Please design the upright that carries the heavy plates inside our gas cabinets. Each of the two mirrored cabinets has three, so we need 120 a year, all alike if possible.

Heights are from the floor. The post stands on a sill at 110 mm and ends under a top rail at 2340.5 mm. Across the cabinet it has the room from 22 to 65 mm behind the side face, between the skin and the floor plate.

Two plates are screwed to these posts with M6, on the middle of the faces. One post carries both, the others one each:

- the gas panel, on the side away from the aisle, at 1000 and 1950 mm. With its flow controllers it weighs about 100 kg and hangs on four screws, two to a post;
- the control plate, on the rear side, at 960 and 1910 mm.

In one place a sheet partition joins the front side, and in another a 20 mm bar ends on the outer side, from 2110 to 2130 mm. The air is dry and clean.

What sets this post apart is its threads: M6 in two directions, in a hollow section that no nut can reach. A 6 mm wall gives M6 one diameter of thread, so the plates screw straight into the tube.

The section is 40 x 40 mm, which fits between skin and floor plate. It is S235 tube, sawn to 2230.5 mm, drilled and tapped, welded into the frame and powder coated with the threads masked.

Each hole goes through both opposite walls. In the mirrored cabinet the gas panel lies on the other side of the post, and the same piece then serves there.

The two sets of holes stand 40 mm apart in height, so two of the four walls are whole at every level.

The load on the threads is small: 100 x 9.81 / 4 = 245 N a screw from the gas panel.

The model, in build123d:

```python
"""Rack post."""

from functools import cache
from build123d import *

SHEET = 1.5
TUBE, TUBE_WALL, RACK_WALL = 40, 5, 6  # frame tube, with one diameter of thread for M5 and for M6
CAB_H = 2385
SILL_TOP = 110
ROOF_T = 3  # the roof sheet, which lies over the frame
FRAME_TOP = CAB_H - ROOF_T - SHEET
RACK_POST_Z = (1000, 1950)  # tapped for the gas panel, and 40 lower for the control plate
ADD = Mode.ADD
CUT = Mode.SUBTRACT
ACROSS = {"X": Plane.YZ, "Y": Plane.XZ, "Z": Plane.XY}  # sketches are drawn in (y, z), (x, z) and (x, y)


def push(sketch, start, end, axis="Z", mode=ADD):
    """Extrudes a flat sketch from start to end along an axis."""
    sense = -1 if axis == "Y" else 1
    plane = ACROSS[axis].offset(sense * start)
    extrude([plane * face for face in sketch.faces()], amount=sense * (end - start), dir=plane.z_dir, mode=mode)


def boss(d, start, end, at=((0, 0),), axis="Z", mode=ADD):
    with BuildSketch(mode=Mode.PRIVATE) as circles:
        with Locations(*at):
            Circle(d / 2)
    push(circles.sketch, start, end, axis, mode)


def bore(d, start, end, at=((0, 0),), axis="Z"):
    if at:
        boss(d, start, end, at, axis, CUT)


def pad(w, h, r, start, end, at=((0, 0),), axis="Z", mode=ADD):
    with BuildSketch(mode=Mode.PRIVATE) as outlines:
        with Locations(*at):
            RectangleRounded(w, h, r) if r else Rectangle(w, h)
    push(outlines.sketch, start, end, axis, mode)


def pocket(w, h, r, start, end, at=((0, 0),), axis="Z"):
    if at:
        pad(w, h, r, start, end, at, axis, CUT)


def tube(start, end, axis, side=TUBE, wall=TUBE_WALL):
    pad(side, side, wall + 1, start, end, axis=axis)
    pocket(side - 2 * wall, side - 2 * wall, 1, start, end, axis=axis)


@cache
def make_rack_post():
    with BuildPart() as post:
        tube(SILL_TOP, FRAME_TOP - TUBE, "Z", wall=RACK_WALL)
        bore(6, -TUBE, TUBE, [(0, z) for z in RACK_POST_Z], "Y")
        bore(6, -TUBE, TUBE, [(0, z - TUBE) for z in RACK_POST_Z], "X")
    return post.part


result = make_rack_post()
```
